A plate with the hose connection is screwed to the rear wall of a fume cabinet. The joint between them needs a gasket, because a leak there costs suction at the hose.

All positions are from the centre of the wall's window, which is 170 wide and 80 high with 4 mm corner radii. The plate measures 200 x 110 mm. Ten M4 screws hold it, at 0, ±31 and ±93 mm across, in two rows 48 mm above and below the centre. Each screw passes through a steel distance ring, 8 mm outside and 2 mm thick, so the gap between plate and wall is always 2 mm. The gasket must leave the window free and not show past the plate.

Suction inside reaches 10 kPa. Smoke and fine dust pass by at room temperature. 600 a year.

With the gap fixed at 2 mm, the gasket's thickness alone decides how far it is squeezed. A 3 mm foam is squeezed by 1 mm, a third of its height, however tightly the screws are turned.

The foam is closed-cell EPDM, since open cells would let air through the band itself. A steel-rule die cuts outline, window and holes in one stroke, so the ring has no joints that could leak.

The band is 15 mm wide, from the window's edge to the plate's. Ten 8 mm holes fit round the distance rings and leave at least 3 mm of foam outside them and 4 mm inside. Suction pulls the plate toward the wall with up to 0.01 x 200 x 110 = 220 N. The steel rings take that force, so the foam isn't crushed further. The gasket is glued to the plate, which holds it in place while the screws go in.

CAD program (build123d, mm):

```python
"""Inlet gasket."""

from build123d import *

WALL = 2  # sheet thickness; here the radius of the gasket's outer corners, like the plate's
INLET_PLATE = (200, 110)
INLET_WINDOW = (170, 80)
INLET_NUTS, SEAM_NUTS = ([(y, z) for z in (-48, 48) for y in row] for row in ((-93, -31, 31, 93), (0,)))  # clinched, or welded over the rear seam
INLET_SCREWS = INLET_NUTS + SEAM_NUTS
INLET_GASKET_T = 3
INLET_SPACER = 8


def circles(points, d, mode=Mode.ADD):
    """A pattern of circles in the open sketch."""
    with Locations(*points):
        Circle(d / 2, mode=mode)


def loop(length, width, r, band, t, holes=(), d=0):
    """A flat frame by its inside sizes and the width of its band."""
    with BuildPart() as piece:
        with BuildSketch():
            RectangleRounded(length + 2 * band, width + 2 * band, r + band if not holes else WALL)
            RectangleRounded(length, width, r, mode=Mode.SUBTRACT)
            if holes:
                circles(holes, d, Mode.SUBTRACT)
        extrude(amount=t)
    return piece.part


result = loop(*INLET_WINDOW, 4, (INLET_PLATE[0] - INLET_WINDOW[0]) / 2, INLET_GASKET_T, INLET_SCREWS, INLET_SPACER)
```
